A live antenna strip leaves a satellite through a slot in an earthed metal housing, and this piece keeps the two apart. Before release the strip is a tight coil beside the slot; as it bursts out it swells and rubs past with up to about 11 N, so the passage must widen outward. From a 1.8 mm hole in the board below, the housing's wall is 2.05 mm to one side, the strip's near face 2.075 mm to the other, the outer skin 13 mm ahead, and a live metal block 3.5 mm behind; the bay is 4.6 mm high. Two of the four bays are mirror images of the others, and eight pieces are needed a year.

It has to insulate and let a strip slide past, and acetal does both. A flat profile cut by laser from 4 mm sheet needs no mould. It also solves the mirrored bays: turned over, the same piece fits.

The piece is 3.7 mm wide at the screw, which leaves about 0.2 mm to the housing and to the strip. From there to the skin, the face toward the strip falls away by 13 degrees. Over 13 mm that opens the passage by 3 mm, so the swelling coil is driven outward instead of wedging. The tip is still 0.7 mm thick and covers the metal wall to its edge.

The back end stops 1 mm short of the live block. One M1.6 thread runs through the full height and takes a screw from under the board; the wall close beside it keeps the piece from turning far.

The model, in FreeCAD:

```python
"""Element guide. Keeps the antenna strip off the housing, and widens its passage toward the skin. Either way up it is the same.
The origin is on the screw's axis at half height: the board lies at z = -2, the skin toward -y and the strip toward +x."""

import math
import FreeCAD as App
import Part
from FreeCAD import Vector

GUIDE_L, GUIDE_W, GUIDE_H, GUIDE_SCREW, GUIDE_FLARE = 15.5, 3.7, 4, 13, 13  # its face falls away toward the mouth

side, back = GUIDE_W / 2, GUIDE_L - GUIDE_SCREW
bottom = -GUIDE_H / 2
profile = Part.makePolygon([
    Vector(-side, back, bottom),
    Vector(-side, -GUIDE_SCREW, bottom),
    Vector(side - GUIDE_SCREW * math.tan(math.radians(GUIDE_FLARE)), -GUIDE_SCREW, bottom),
    Vector(side, 0, bottom),
    Vector(side, back, bottom),
    Vector(-side, back, bottom),
])
part = Part.Face(profile).extrude(Vector(0, 0, GUIDE_H))
part = part.cut(Part.makeCylinder(1.6 / 2, GUIDE_H + 2, Vector(0, 0, bottom - 1)))  # M1.6

result = part
Part.show(result)
```
